- 3,000 a year, made by a shop that routes sheet and has no carbon in stock.
- The plate closes the top of a quadcopter's camera cage and holds the upright camera plate in place.
- Datum: frame centre, x right, y forward.
- It sits on four round posts, 4.8 mm across, with M2.5 screws from above, at (±16, 78.5) and (±19.5, 35).
- The camera plate, 1.5 mm thick, has two tabs 10 mm wide that come up at (±10.3, 66.5). It stands 0.1 mm proud of the posts.
- Propellers of 127 mm turn about (±97.5, ±78.2), close to this level; keep 10 mm away from them.
- It meets the ground when the craft lands upside down.

This plate must reach four posts, locate two tabs and flex 0.1 mm so that its screws pull it down on the camera plate. A 1.5 mm sheet of phenolic laminate, drilled and routed, does that at little mass.

The sides run parallel, 40.6 mm apart, which leaves 13.7 mm to each propeller. At that width the rear post holes would break out of the edge, so two ears widen the plate to 47.4 mm and put 2.8 mm of laminate beside each hole, though only 1.4 mm lies behind it.

The tab slots are 1.65 mm wide, 0.15 mm more than the camera plate, and end in 2.2 mm round reliefs because a cutter can't leave the square corners that the tabs have. Laminate sheet can vary in thickness by as much as that play, so measure each lot of camera plates, set `PLATE_T` to what you find and rout the slots to suit. Ten hexagonal holes, 7 mm across flats, lighten the plate. Each side also has a shallow notch. An upside-down landing remains to be tested.

CAD program (build123d, mm):

```python
"""Roof."""

import math
from build123d import *

PLATE_T = 1.5
M25_CLEAR = 2.7
HEX_CORNER_R = 0.8  # left by the 1.5 cutter
TAB_PLAY = 0.15
SLOT_RELIEF_D = 2.2
FRONT_POST, REAR_POST = (16, 78.5), (19.5, 35)
CAMERA_Y = 66.5
CAMERA_TAB, CAMERA_TAB_X = 10, 10.3
NOSE_HALF_W = 20.3
NOSE_CORNER, NOSE_TIP = (NOSE_HALF_W, 83.6, 6), (0, 91.6, 33)
ROOF_REAR = [(5, 31.6, 3), (7, 32.2, 3), (23.7, 32.2, 3), (23.7, 37, 2.5), (NOSE_HALF_W, 39.5, 3)]
ROOF_NOTCH = [(NOSE_HALF_W, 50.5, 0.5), (17.6, 52, 1.5), (17.6, 56, 1.5), (NOSE_HALF_W, 57.5, 0.5)]
ROOF_HEX = 7
ROOF_HEXES = [(0, 81.6), (4.8, 73.3), (8.2, 54), (0, 48.2), (12.7, 45.8), (7.6, 37.6)]


def polar(radius, angle):
    return radius * math.cos(math.radians(angle)), radius * math.sin(math.radians(angle))


def both_sides(half):
    """The right half's points, then their mirror images on the way back."""
    return [*half, *[(-p[0], *p[1:]) for p in reversed(half) if p[0]]]


FRONT_POSTS, REAR_POSTS = both_sides([FRONT_POST]), both_sides([REAR_POST])
CAMERA_SLOTS = both_sides([(CAMERA_TAB_X, CAMERA_Y)])


def outline(corners):
    """A face through corners (x, y, radius), anticlockwise."""
    with BuildSketch() as face:
        Polygon(*[corner[:2] for corner in corners], align=None)
        for x, y, radius in corners:
            fillet(face.vertices().sort_by_distance((x, y, 0))[0], radius)
    return face.sketch


def hexagon(flats):
    """A lightening hole with its points along y."""
    return outline([(*polar(flats / math.sqrt(3), angle), HEX_CORNER_R) for angle in range(30, 390, 60)])


def relief_offset(tab):
    """From a slot's middle to its round reliefs, whose rims locate the tab's corners."""
    return round((tab + TAB_PLAY) / 2 - math.sqrt(SLOT_RELIEF_D**2 - PLATE_T**2) / 2, 2)


def tab_slot(tab):
    """The slot for a tab that lies along x."""
    with BuildSketch() as slot:
        Rectangle(2 * relief_offset(tab), PLATE_T + TAB_PLAY)
        with GridLocations(2 * relief_offset(tab), 0, 2, 1):
            Circle(SLOT_RELIEF_D / 2)
    return slot.sketch


with BuildPart() as roof:
    with BuildSketch():
        add(outline(both_sides(ROOF_REAR + ROOF_NOTCH + [NOSE_CORNER, NOSE_TIP])))
        with Locations(both_sides(ROOF_HEXES)):
            add(hexagon(ROOF_HEX), mode=Mode.SUBTRACT)
        with Locations(CAMERA_SLOTS):
            add(tab_slot(CAMERA_TAB), mode=Mode.SUBTRACT)
    extrude(amount=PLATE_T)
    with Locations(*FRONT_POSTS, *REAR_POSTS):
        Hole(M25_CLEAR / 2)

result = roof.part
```
